Where a greeter robot's neck turns on its chest, there is a gap that visitors can see and put a finger into. Design a dark guard round it.

Datum: the neck's turning axis and the chest's flat top.
- Neck collar: turns 60 degrees either way and sweeps a 47 mm radius, starting 3 mm above the chest.
- Chest cover: split left to right through the axis. The front half comes off forward for service with head and neck in place, and the guard must come off with it. Its top is 2 mm thick, or 3 mm on the pads that take the guard's screws, and can be reached from inside.
- Chin: at the full 25 degree nod, looking ahead, it dips to about 2.5 mm above the chest at 50 mm ahead of the axis. From there the face slopes up and forward: it is 7 mm up at 61 mm ahead, and 18 mm up at 73 mm ahead. The nod servo gives 1 N m rated, 3 N m peak.

The controller may limit the nod while the head is turned. No load but a visitor's hand; one per robot.

Service decides the plan: a closed ring would be trapped by the neck, so the guard is a U, open behind. Its bow has a 49 mm inner radius about a point 13 mm ahead of the axis. The sides clear the turning collar by 2 mm, and the front lies 62 mm ahead, so the nodding chin dips inside it.

Height follows the chin too. The front is only 7 mm high; the sides rise to 19 mm beside the collar, then fall to 12 mm at the rear ends. With the head turned, the chin would still meet the higher sides, so the controller's designer is asked to limit the nod to 7 degrees down once the head is turned by more than 5. The chin then stays 20.8 mm above the chest, 1.8 mm over the sides.

The guard doesn't keep fingers out at the front. At least 15 mm stay open between the collar and the bow, and the chin nods down into that space: at the servo's peak of 3 N m, 50 mm ahead of the axis, it would press a finger with 60 N. No guard that lets the chin dip can close that space, so the controller's designer is also asked to set the nod servo's torque limit to 1 N m, its rating, which leaves 20 N. The robot meets no visitors until that limit is set.

It is sintered from PA12 and dyed black, so scratches don't show white. The band is 8 mm thick with 2 mm rounded edges. Two pegs at the front locate it, and two tapping screws from inside the front cover hold it, with no heads in sight.

CAD program (CadQuery, mm):

```python
"""Neck rim. The dark guard round the turning collar. It is open behind, so that it comes off with the chest cover.

Z is the neck's turning axis, measured up from the floor: the chest's flat top is at z = 1183.9. Ahead is -Y.
"""

import math
import cadquery as cq

LEAD_IN = 0.5
PILOT_D = 2.3
PILOT_DEPTH = 8


def both(*points):
    """Each point and its mirror image in the first coordinate."""
    return [(s * a, b) for a, b in points for s in (1, -1)]


CHEST_EDGE = 18
CHEST_TOP = 1184 - CHEST_EDGE * (1 - math.sqrt(1 - 0.12**2))
FAR = 400

y = -13
inner, outer = 49, 57
edge = 2
side = [(-72, 7), (-36, 7), (-4, 19), (14, 19), (30, 12)]
blend = 8
screws = both((53, -13))
pegs = both((28, -58))
peg, high = 4, 1.5

profile = (
    cq.Workplane("YZ", origin=(-FAR, 0, CHEST_TOP))
    .polyline([(side[0][0], 0), *side, (side[-1][0], 0)])
    .close()
    .extrude(2 * FAR)
    .edges("|X")
    .edges(cq.selectors.BoxSelector((-1, -outer, CHEST_TOP + 1), (1, FAR, CHEST_TOP + FAR)))
    .fillet(blend)
)

rim = (
    cq.Workplane("XY", origin=(0, y + outer, CHEST_TOP))
    .slot2D(2 * outer + 2 * outer, 2 * outer, 90)
    .slot2D(2 * outer + 2 * inner, 2 * inner, 90)
    .extrude(outer)
    .intersect(profile)
    .edges("not <Z")
    .fillet(edge)
)

cone = cq.Solid.makeCone(peg / 2 - LEAD_IN, peg / 2, high)
locating_pegs = (
    cq.Workplane("XY", origin=(0, 0, CHEST_TOP - high))
    .pushPoints(pegs)
    .eachpoint(lambda loc: cone.moved(loc), True)
)

# From inside the chest cover, on pads under its top.
pilots = (
    cq.Workplane("XY", origin=(0, 0, CHEST_TOP))
    .pushPoints(screws)
    .circle(PILOT_D / 2)
    .extrude(PILOT_DEPTH - 0.5)
)

result = rim.union(locating_pegs).cut(pilots)
```
